The satellite receiver of a drone stands on a thin mast that folds flat for transport. Needed is the lower end of that mast, between rod and hinge. Distances count from the hinge axis along the upright mast.

- Rod: 5 mm outside, bonded in, lower end at 10.5 mm. It carries about 35 g at 180 mm.
- Hinge: an M3 screw through a fork with a gap of 4.5 mm. Tightening the screw must hold the mast by friction.
- The fork's cheeks end at 6 mm, where they reach 4.85 mm in front of the axis. A wall closes the fork 4.4 mm behind the axis and should stop the mast upright.
- Folded forward by 90 degrees, the mast lies on a pad 5 mm below the axis, 16.5 to 19 mm from it.
- Loads reach 3 g in any direction, outdoors.
- 4,000 a year.

The fork asks for a flat tongue and the rod for a round sleeve, and one moulding in PA6-GF30 gives both. The mould parts along the mast; a single slide forms the bore.

The tongue is 4.4 mm thick, so the screw has to draw the cheeks in very little before they grip. Its end is rounded to 4.4 mm radius and its flanks run straight up, so the rear flank meets the fork's wall when the mast is upright.

The sleeve begins about 8 mm above the axis, clear of the cheeks. As the mast folds, it passes their front corners, 7.7 mm from the axis, by just 0.07 mm. That is too little: the M3 screw's play in the 3.2 mm hole lets the socket drop by 0.1 mm, and the sleeve then catches on the corners. It must start 0.5 mm higher, which still leaves 2 mm under the bore. The sleeve is 10 mm across, which lets it lie on the pad when folded, and it tapers to 8 mm at the top. The 5.1 mm bore holds 25.5 mm of rod, with a lead-in and room for adhesive.

At 3 g the receiver and rod bend the tongue with about 0.2 N m. Across the 3.2 mm pivot hole, 18 mm³ of section remains, so the stress is about 11 MPa.

The model, in FreeCAD:

```python
"""Mast socket."""

import math
import FreeCAD as App
import Part
from FreeCAD import Vector

SEAT_DRAFT = 0.7
TONGUE_R, TONGUE_HALF, MAST_SEAT, MAST_SOCKET_H = 4.4, 2.2, 10.5, 36
MAST_D = 5
Z = Vector(0, 0, 1)


def hull(r, height, y):
    """The taut outline round two circles, at z = 0 and at the height."""
    return Part.Wire([
        Part.Arc(Vector(-r, y, 0), Vector(0, y, -r), Vector(r, y, 0)).toShape(),
        Part.LineSegment(Vector(r, y, 0), Vector(r, y, height)).toShape(),
        Part.Arc(Vector(r, y, height), Vector(0, y, height + r), Vector(-r, y, height)).toShape(),
        Part.LineSegment(Vector(-r, y, height), Vector(-r, y, 0)).toShape(),
    ])


def socket(d, mouth, floor):
    """A bore with a lead-in at its mouth."""
    lead = 0.5
    bore = Part.makeCylinder(d / 2, mouth - floor, Vector(0, 0, floor), Z)
    return bore.fuse(Part.makeCone(d / 2, d / 2 + 0.5, lead, Vector(0, 0, mouth - lead), Z))


part = Part.makeCylinder(5, MAST_SOCKET_H - 16, Vector(0, 0, 8), Z)
foot = Part.makeCone(0, 5, 0.4, Vector(0, 0, 7.6), Z)
top = Part.makeCone(5, 4, 8, Vector(0, 0, MAST_SOCKET_H - 8), Z)

narrow_r = TONGUE_R - TONGUE_HALF * math.tan(math.radians(SEAT_DRAFT))
tongue = [
    Part.makeLoft([hull(TONGUE_R, 9, 0), hull(narrow_r, 9, y)], True, True)
    for y in (-TONGUE_HALF, TONGUE_HALF)
]
part = part.fuse([foot, top] + tongue).removeSplitter()

part = part.cut(socket(MAST_D + 0.1, MAST_SOCKET_H, MAST_SEAT))
part = part.cut([Part.makeCylinder(3.2 / 2, 5, Vector(0, 0, 0), Vector(0, y, 0)) for y in (-1, 1)])

result = part
Part.show(result)
```
